Sets a control panel back inside a robot's rear wall, so that a hinged hood can close over the knobs.

- Datum: centreline and lower edge of the wall's opening, which is 312 mm wide and 105 mm high. The wall is 2 mm sheet, and the frame lies on its inside.
- Wall screws, M4, from outside: (±174; 15, 51, 87) and (±115; −17).
- Hood hinges, with leaves 1.5 mm thick on the wall, M4, from outside: (±102 and ±126; 130).
- Control panel screws, M4, from inside: (0 and ±165; −9 and 114).
- Tallest tight spot: a knob stands 20 mm out from the panel's face. At its top edge, 93 mm up, the hood's inside is 11.2 mm outside the wall.
- Above, nuts hang down to 144 mm; posts stand at ±255 mm.
- Hood moved by hand; splashes when it is open.
- Ten a year.

The knob needs 20 mm and the hood leaves 11.2 mm, so the panel's face must lie at least 8.8 mm behind the wall's outer face. The wall gives 2 mm of that. A 12 mm frame gives the rest and leaves 5.2 mm free.

That thickness also serves the screws. A 10 mm M4 screw through 2 mm of sheet finds 8 mm of thread from either side, or 6.5 mm where it also passes a hinge's leaf, and all 18 threads run right through, so none needs a depth stop. Thin wall sheet couldn't hold the hinges alone. Here they pull on solid plate.

The frame is laser-cut from 6061 plate, 368 × 166 mm, with the wall's own 312 × 105 mm opening. It reaches 139 mm up to back the hinges and stays under the hanging nuts. An unbroken ring lets sealant run all round on both faces. Powder coating finishes it.

The part in build123d (millimetres):

```python
"""Panel frame. Sets the control panel back from the hood. Drawn flat: x across from the centreline, y up, with the opening's lower edge at y = 392, and z = 0 on the wall"""

from build123d import *

BOX_X = 550
HULL_T = 12
HOOD_TOP = 505
HOOD_HINGE_Y = 114
HOOD_HINGE_PAIR = 24
HOOD_AXIS = (-BOX_X - 8, HOOD_TOP + 4)
HOOD_SCREW_AT = 13
FRAME_SCREWS = [(s * 174, z) for s in (-1, 1) for z in (407, 443, 479)] + [(s * 115, 375) for s in (-1, 1)]
FRAME_HALF, FRAME_Z, OPENING_HALF, OPENING_Z = 184, (365, 531), 156, (392, 497)
PANEL_SCREWS = [(y, z) for y in (-165, 0, 165) for z in (383, 506)]


def holes(d, points):
    """Through holes along z."""
    with Locations(*points):
        Hole(d / 2)


HOOD_HINGE_SCREWS = [(s * HOOD_HINGE_Y + k * HOOD_HINGE_PAIR / 2, HOOD_AXIS[1] + HOOD_SCREW_AT) for s in (-1, 1) for k in (-1, 1)]

with BuildPart() as frame:
    with BuildSketch():
        with Locations((0, sum(FRAME_Z) / 2)):
            RectangleRounded(2 * FRAME_HALF, FRAME_Z[1] - FRAME_Z[0], 6)
        with Locations((0, sum(OPENING_Z) / 2)):
            RectangleRounded(2 * OPENING_HALF, OPENING_Z[1] - OPENING_Z[0], 6, mode=Mode.SUBTRACT)
    extrude(amount=HULL_T)
    holes(4, FRAME_SCREWS + HOOD_HINGE_SCREWS + PANEL_SCREWS)

result = frame.part
```
